Each of a motor's twelve teeth gets one coil of 19 turns, 36,000 a year, made beforehand and pushed on from outside. The tooth is 15 mm wide and 126 mm long, with 0.25 mm of film and 0.25 mm of play on each side; seen from the motor's axis, the winding room runs from 57.35 mm radius to the yoke, 76.5 mm out along the slot's middle, and the next coil's half of the slot begins 15° from the tooth's middle. It carries 30 A continuously and 80 A for seconds in a potted 400 V winding, and its two ends must enter, and be soldered into, 2.8 mm holes in a board 25 mm behind the stack, at 76.1 mm along the tooth and 9.3 mm to one side, and at 58.7 mm and 13.9 mm to the other.

The slot sets the wire: 2.5 mm enamelled copper, 2.6 mm over its enamel, wound in three layers of seven, six and six turns. Each layer lies in the hollows of the one before. At the bore end the outer layer stops 0.44 mm short of the slot's middle, so a full fourth layer wouldn't fit. With 4.9 mm² of copper, 30 A is 6.1 A/mm² and the short peak 16 A/mm².

The coil is wound on a mandrel, and wire this thick keeps its shape when taken off. The heads are half rounds that start at least 3 mm beyond the stack; the tightest has a radius of 9.3 mm at the wire's middle.

All steps from turn to turn lie in the rear head, which leaves the front head regular. The start of the wire lies under the later layers, so it is joggled outward by 1.5 mm to pass over them to the board. Both ends are chamfered to find their holes. Enamelled up to the chamfer, they wouldn't take solder, so the last 4 mm of each is stripped to bare copper, 2.5 mm across, before the coil is fitted: enough for the 2.4 mm board and the 1.5 mm that stands out behind it.

The model, in CadQuery:

```python
"""Stator coil. Round wire at its size over the enamel, bare at both ends, wound on a split mandrel and stiff enough to keep its shape. Every step from turn to turn lies in the rear head.

x runs to the rear from the middle of the stack, y across the tooth, and z outward along it, from 57.35 mm off the motor's axis.
STACK_Z and BOARD_Z count from the motor's mounting face."""

import math
import cadquery as cq

STACK_Z = 58
STACK_L = 126
STACK_MID = STACK_Z + STACK_L / 2
TOOTH_W = 15
FILM = 0.25
FILM_PLAY = 0.25
WIRE_D = 2.5
ENAMEL_D = 2.6
WIRE_PITCH = 2.65
WIRE_POINT = 0.5
BARE_L = 4
WINDING = [(0, 6 - k) for k in range(7)] + [(1, 0.5 + k) for k in range(6)] + [(2, 5 - k) for k in range(6)]
COIL_INNER = TOOTH_W / 2 + FILM_PLAY + FILM
COIL_OVER = 3
CROSSING = 2.5
COIL_STRAIGHT = STACK_L + 2 * COIL_OVER
JOGGLE_R, JOGGLE_ANGLE = 4, 36
BOARD_Z = 209
BOARD_T = 2.4
TAIL_END = BOARD_Z + BOARD_T + 1.5
TURNS = [(COIL_INNER + WIRE_PITCH * (0.5 + layer * math.sqrt(3) / 2), WIRE_PITCH * (0.5 + place)) for layer, place in WINDING]
REAR_HEADS = [COIL_STRAIGHT / 2 + CROSSING * after - 0.5 * (after - before) for (before, _), (after, _) in zip(WINDING, WINDING[1:])]
JOGGLE_RISE = 2 * JOGGLE_R * (1 - math.cos(math.radians(JOGGLE_ANGLE)))

end, tail = COIL_STRAIGHT / 2, TAIL_END - STACK_MID
first, top = TURNS[0]
run = JOGGLE_R * math.sin(math.radians(JOGGLE_ANGLE))


def line(a, b):
    return cq.Edge.makeLine(cq.Vector(*a), cq.Vector(*b))


def tangent_arc(a, b, tangent):
    return cq.Edge.makeTangentArc(cq.Vector(*a), cq.Vector(*tangent), cq.Vector(*b))


# The start is joggled over the later layers
start = line((tail, first, top + JOGGLE_RISE), (end + 2 * run, first, top + JOGGLE_RISE))
dip = tangent_arc((end + 2 * run, first, top + JOGGLE_RISE), (end + run, first, top + JOGGLE_RISE / 2), (-1, 0, 0))
level = tangent_arc((end + run, first, top + JOGGLE_RISE / 2), (end, first, top), dip.tangentAt(1).toTuple())
path = [start, dip, level]
for i, ((y, z), come, go) in enumerate(zip(TURNS, [end, *REAR_HEADS], [*REAR_HEADS, tail])):
    if i > 0:
        last_y, last_z = TURNS[i - 1]
        path.append(tangent_arc((come, -last_y, last_z), (come, y, z), (1, 0, 0)))
    path.append(line((come, y, z), (-end, y, z)))
    path.append(tangent_arc((-end, y, z), (-end, -y, z), (-1, 0, 0)))
    path.append(line((-end, -y, z), (go, -y, z)))

coil = (
    cq.Workplane("YZ", origin=(tail, first, top + JOGGLE_RISE))
    .circle(ENAMEL_D / 2)
    .sweep(cq.Wire.assembleEdges(path), transition="transformed")
    .faces("%PLANE")
    .edges()
    .chamfer(WIRE_POINT)
)

# Both ends are stripped of their enamel, to be soldered into the board
enamel = (
    cq.Workplane("YZ", origin=(tail, 0, 0))
    .pushPoints([(first, top + JOGGLE_RISE), (-TURNS[-1][0], TURNS[-1][1])])
    .circle(ENAMEL_D)
    .circle(WIRE_D / 2)
    .extrude(-BARE_L)
)

result = coil.cut(enamel)
```
